- Steerable water outlet of a pool robot, turned by hand 40 degrees each way.
- Datum: the face of the liner it turns in, counted outward.
- Liner: a 56.4 mm bore that ends 7.5 mm behind the face; a funnel, 75 mm wide at the face, widening to 85 mm at 32. Its top is cut away for a pointer, with a stop for it at 40 degrees each way.
- Foam washer, 62 x 56 x 3 mm, on the face, to be squeezed to 2 mm.
- Pump duct: 52 mm bore, ending 11 mm behind the face; 4.5 m³/h.
- Flap: a 68 mm disc that closes at 27. Its 3 mm pin, 45 mm long, lies at 34, 32.5 mm below the axis. Its legs span 29.2 mm and must stop at 55 degrees. A 5 mm wide slider on the pin between them sets the speed: pushed over, it must stop the flap sooner.
- The jet should push as hard as it can; no gap to the propeller may reach 8 mm.
- 40,000 a year.

Acetal lets the ring snap in and turn without grease. Four fingers in its sleeve bend 0.6 mm to pass the liner's bore. Their barbs stand 10 mm from the root and the wall is about 1.9 mm thick, so the strain is 1.5 x 1.9 x 0.6 / 10² = 1.7 per cent.

The inside narrows from 52 to 44 mm. With four bars in it, 1,300 mm² is left, so 4.5 m³/h leaves at 0.96 m/s instead of 0.59 and pushes harder in proportion. The bars stand 9 mm apart and leave at most 7.8 mm.

Two lugs carry the flap's pin in 3.25 mm holes, and a chin under them stops its legs at 55 degrees. A pointer on top is the grip for turning. Injection moulding needs three slides here: two for sleeve and lugs, one for the chin.

The part in FreeCAD (millimetres):

```python
"""Outlet ring. It snaps into the liner on four fingers, whose ramps let go at some 200 N when it is levered out. Its pointer turns it; two lugs carry the flap.

Inside it a nozzle speeds the jet up, and bars with gaps under 8 mm take the swirl out and keep fingers from the propeller. z runs outward and y up; the liner's face lies at z = 96."""

import math
import FreeCAD as App
import Part
from FreeCAD import Vector

UP = Vector(0, 0, 1)
SIDES = (-1, 1)
FINE_DRAFT = 0.6  # on ribs, bosses and bores
PIN_FREE = 3.25
DUCT_R = 26
DUCT_END = 85
LINER_FACE = 96
LINER_HOLE = 28.2
RING_BACK = 98.8
RING_FRONT = 123
RING_R = 36.4
NOZZLE_R, NOZZLE_KNEE, NOZZLE_END, NOZZLE_WALL, GUARD_BARS, GUARD_PITCH, GUARD_T, GUARD_DEEP = 22, 118, 122.6, 1.8, 4, 9, 1.4, 10
SNAP_AT = 88.5
SNAP_BARB = 0.6
SNAP_Y = 16
SNAP_W = 6.4
FRICTION_R = 31
FRICTION_SQUEEZED = 2
FLAP_R = 34
FLAP_PIN_AT = 130
FLAP_PIN_DROP = 32.5
FLAP_PIN_L = 45
FLAP_OPEN = 55
LEG_IN, LEG_OUT, BAR_AHEAD, BAR_DROP, BAR_R, SLIDER_W = 12, 14.6, 2, 5.3, 1.3, 5
RAMP_FALL = 1.4


def sin(degrees):
    return math.sin(math.radians(degrees))


def cos(degrees):
    return math.cos(math.radians(degrees))


def tan(degrees):
    return math.tan(math.radians(degrees))


def polygon(points):
    """A closed wire through (x, y, z) points."""
    corners = [Vector(*p) for p in points]
    return Part.makePolygon(corners + corners[:1])


def outline(points):
    """A flat face through (x, z) points at y = 0; for a revolve they are (radius, z)."""
    return Part.Face(polygon([(x, 0, z) for x, z in points]))


def turned(points):
    """An outline of (radius, z) points, revolved about the z axis."""
    return outline(points).revolve(Vector(0, 0, 0), UP, 360)


def brick(x0, x1, y0, y1, z0, z1):
    return Part.makeBox(abs(x1 - x0), abs(y1 - y0), abs(z1 - z0), Vector(min(x0, x1), min(y0, y1), min(z0, z1)))


def rectangle(x, y, half_x, half_y, z):
    return polygon([(x + a * half_x, y + b * half_y, z) for a, b in ((-1, -1), (1, -1), (1, 1), (-1, 1))])


def pad(x, y, half_x, half_y, z0, z1):
    """A block that has its size at z0 and narrows toward z1."""
    less = abs(z1 - z0) * tan(FINE_DRAFT)
    return Part.makeLoft([rectangle(x, y, half_x, half_y, z0), rectangle(x, y, half_x - less, half_y - less, z1)], True, True)


def across(points, x0, x1):
    """An outline of (y, z) points, drawn out from x0 to x1."""
    return Part.Face(polygon([(x0, y, z) for y, z in points])).extrude(Vector(x1 - x0, 0, 0))


def fin(points, x, half, z0):
    """A rib with an outline of (y, z) points about x, drafted from z0 upward."""
    return across(points, x - half - 1, x + half + 1).common(pad(x, 0, half, 250, z0, z0 + 50))


def pin_hole(x0, x1, y, z, d):
    return Part.makeCylinder(d / 2, abs(x1 - x0), Vector(min(x0, x1), y, z), Vector(1, 0, 0))


TAIL_DROP, TAIL_AHEAD = BAR_DROP + BAR_R + 0.2, BAR_AHEAD - 0.8  # the corner of each leg that meets the ring's chin
LUG_TOP, CHIN_Y, CHIN_UNDER = 2.9 - FLAP_PIN_DROP, -38.2, RING_FRONT - 2
CHIN_Z = FLAP_PIN_AT + TAIL_AHEAD * cos(FLAP_OPEN) - TAIL_DROP * sin(FLAP_OPEN)
SLEEVE_R, SLEEVE_BACK, LAND_AT = LINER_HOLE - 0.2, DUCT_END + 0.4, LINER_FACE + FRICTION_SQUEEZED
NOZZLE = [(DUCT_R + 0.2, SLEEVE_BACK), (DUCT_R, RING_BACK), (NOZZLE_R + 0.08, NOZZLE_KNEE), (NOZZLE_R, NOZZLE_END)]


def nozzle_bore(more):
    return turned([(0, SLEEVE_BACK), *((r + more, z) for r, z in NOZZLE), (0, NOZZLE_END)])


section = [(SLEEVE_R - 0.4, SLEEVE_BACK), (SLEEVE_R, SLEEVE_BACK + 1.2), (SLEEVE_R, LAND_AT - 0.05), (FRICTION_R, LAND_AT), (FRICTION_R + 0.1, RING_BACK),
           (RING_R, RING_BACK + 0.4), (RING_R - 0.1, RING_BACK + 3), (RING_R - 1.6, RING_BACK + 4), (FLAP_R + 0.2, RING_FRONT), (FLAP_R - 2.2, RING_FRONT),
           (FLAP_R - 2.5, RING_BACK + 3.2), (FLAP_R - 3.2, RING_BACK + 2.5), (DUCT_R + NOZZLE_WALL + 0.3, RING_BACK + 2.5), (DUCT_R + NOZZLE_WALL - 0.6, RING_BACK + 3.2),
           (NOZZLE_R + NOZZLE_WALL + 0.08, NOZZLE_KNEE), (NOZZLE_R + NOZZLE_WALL, NOZZLE_END), *NOZZLE[::-1]]
low, tip, edge = -FLAP_PIN_DROP - 2.8, LINER_HOLE + SNAP_BARB, LEG_OUT + 0.4

barb = turned([(SLEEVE_R - 1, SLEEVE_BACK), (SLEEVE_R - 0.1, SLEEVE_BACK), (tip, SNAP_AT - 0.8), (tip, SNAP_AT - SNAP_BARB * tan(35)), (LINER_HOLE - 1, SNAP_AT + tan(35))])
barbs = [barb.common(brick(-40, 40, side * (SNAP_Y - SNAP_W / 2 - 0.5), side * (SNAP_Y + SNAP_W / 2 + 0.5), SLEEVE_BACK, LAND_AT)) for side in SIDES]

# it stops both legs of the flap; the further the slider is pushed over, the sooner its heel meets the ramp
ramp = [(-edge, CHIN_Z), (-LEG_IN, CHIN_Z), (LEG_IN - SLIDER_W, CHIN_Z - RAMP_FALL), (LEG_IN + 0.2, CHIN_Z - RAMP_FALL), (LEG_IN + 0.2, CHIN_Z), (edge, CHIN_Z)]
chin = outline([*ramp, (edge, CHIN_UNDER - 4), (-edge, CHIN_UNDER - 4)]).extrude(Vector(0, -40, 0))
chin = chin.common(across([(-29, CHIN_UNDER - 2.5), (CHIN_Y, CHIN_UNDER), (CHIN_Y + 0.1, CHIN_Z + 1), (-34, CHIN_Z + 1), (-33.9, RING_FRONT - 0.2), (-29, RING_FRONT - 0.2)], -20, 20))
chin = chin.cut(Part.makeCylinder(FLAP_R - 1, 40, Vector(0, 0, RING_BACK)))

guard = []
for i in range(GUARD_BARS):
    x = (i - (GUARD_BARS - 1) / 2) * GUARD_PITCH
    guard.append(pad(x, 0, GUARD_T / 2, DUCT_R, NOZZLE_END, NOZZLE_END - GUARD_DEEP).common(nozzle_bore(NOZZLE_WALL / 2)))

ring = turned(section).fuse([*barbs, chin, *guard])
ring = ring.fuse(fin([(33, RING_BACK + 0.6), (RING_R - 0.1, RING_BACK + 0.6), (42, RING_BACK + 3.4), (42, RING_BACK + 4.6), (33, RING_BACK + 15)], 0, 1, RING_BACK))
for side in SIDES:
    ring = ring.fuse(fin([(LUG_TOP, RING_BACK + 2), (LUG_TOP - 1.2, RING_BACK + 2), (low, FLAP_PIN_AT), (LUG_TOP - 0.1, FLAP_PIN_AT)], side * (LEG_OUT + 1.8), 1.8, RING_BACK))
    ring = ring.fuse(pin_hole(side * (LEG_OUT + 0.3), side * (FLAP_PIN_L / 2 + 0.3), -FLAP_PIN_DROP, FLAP_PIN_AT, 5.8))
ring = ring.cut(pin_hole(-30, 30, -FLAP_PIN_DROP, FLAP_PIN_AT, PIN_FREE))
slits = [side * SNAP_Y + way * (SNAP_W / 2 + 0.8) for side in SIDES for way in SIDES]
for y in slits:
    ring = ring.cut(brick(-40, 40, y - 0.8, y + 0.8, SLEEVE_BACK, LAND_AT - 0.3))

result = ring.removeSplitter()
Part.show(result)
```
